Cameras follow our humanoid by 16 mm balls on its torso. Please design the piece that carries the front left one in a pocket at the shoulder, holding it off the mounting wall behind.

Measure from the ball's stud, looking along it. The upright wall has an M3 insert on that line and a second one 12 mm outboard and 12 mm lower. The stud is M3 and 14 mm long, with a collar 8 mm across, and should enter its insert by 6 mm. The pocket's inboard side is 15 mm away, the torso's top 24 mm above and the pocket's shelf 32 mm below. The wall's outer edge is 33 mm outboard.

The ball weighs 3 g, but it must not turn or shift when the robot shakes. Three pieces a year.

A 14 mm stud with 6 mm of thread engaged leaves 8 mm, so the bar is 8 mm thick and the stud clamps it to the wall. One fixing would let it turn; an M3 screw in the second insert prevents that, 17 mm away on the diagonal.

The outline follows those two points as a slanting band about 18 mm wide. It stays 1 mm from the pocket's inboard side and 2 mm above the shelf. The second screw's head is sunk 2 mm and grips 6 mm of material.

The load is trivial, so PA12 is ample. The bar is sintered on its flat face, with 1.5 mm corner radii and a 0.8 mm chamfer round the front.

The model, in FreeCAD:

```python
"""Left marker bar, drawn where it sits in the torso: x outboard, y backward, z up.

The ball's stud lies at x = 81, z = 278, and the wall's front face at y = -45.
"""

import FreeCAD as App
import Part
from FreeCAD import Vector

THREAD = {2.5: (2.9, 5.2, 4.5, 2), 3: (3.4, 6.4, 5.5, 2.5), 4: (4.5, 7.8, 7, 3), 5: (5.5, 9.5, 8.5, 4)}
SHELF_Z = 246
BIB_X = 66
MOUNT_FRONT = -45
MARKER_AT = (81, 278)
BAR_SCREW = (93, 266)
BAR_T = 8


def prism(points, start, end, radius):
    """A polygon with rounded corners, extruded along y."""
    corners = [Vector(x, start, z) for x, z in points]
    outline = Part.makePolygon(corners + corners[:1])
    solid = Part.Face(outline).extrude(Vector(0, end - start, 0))
    edges = [e for e in solid.Edges if e.BoundBox.YLength > (end - start) / 2]
    return solid.makeFillet(radius, edges)


def screw_holes(seats, size, grip, sunk=0):
    """Clearance holes under screw heads, with a counterbore above them."""
    hole, bore = THREAD[size][0] / 2, THREAD[size][1] / 2
    out = Vector(0, -1, 0)
    tools = []
    for seat in seats:
        tool = Part.makeCylinder(hole, grip + 0.2, seat - out * (grip + 0.1), out)
        if sunk:
            tool = tool.fuse(Part.makeCylinder(bore, sunk, seat, out))
        tools.append(tool)
    return tools


MARKER_SEAT = Vector(MARKER_AT[0], MOUNT_FRONT - BAR_T, MARKER_AT[1])
BAR_SEAT = Vector(BAR_SCREW[0], MOUNT_FRONT - 6, BAR_SCREW[1])


def make_left_marker_bar():
    part = prism([(BIB_X + 1, 298), (74, 298), (113, 258), (113, SHELF_Z + 2), (97, SHELF_Z + 2), (BIB_X + 1, 280)],
                 MOUNT_FRONT - BAR_T, MOUNT_FRONT, radius=1.5)
    front_edges = [e for e in part.Edges if e.BoundBox.YMax < MOUNT_FRONT - BAR_T + 0.1]
    part = part.makeChamfer(0.8, front_edges)
    for tool in screw_holes([MARKER_SEAT], 3, BAR_T) + screw_holes([BAR_SEAT], 3, 6, 3):
        part = part.cut(tool)
    return part.removeSplitter()


result = make_left_marker_bar()
Part.show(result)
```
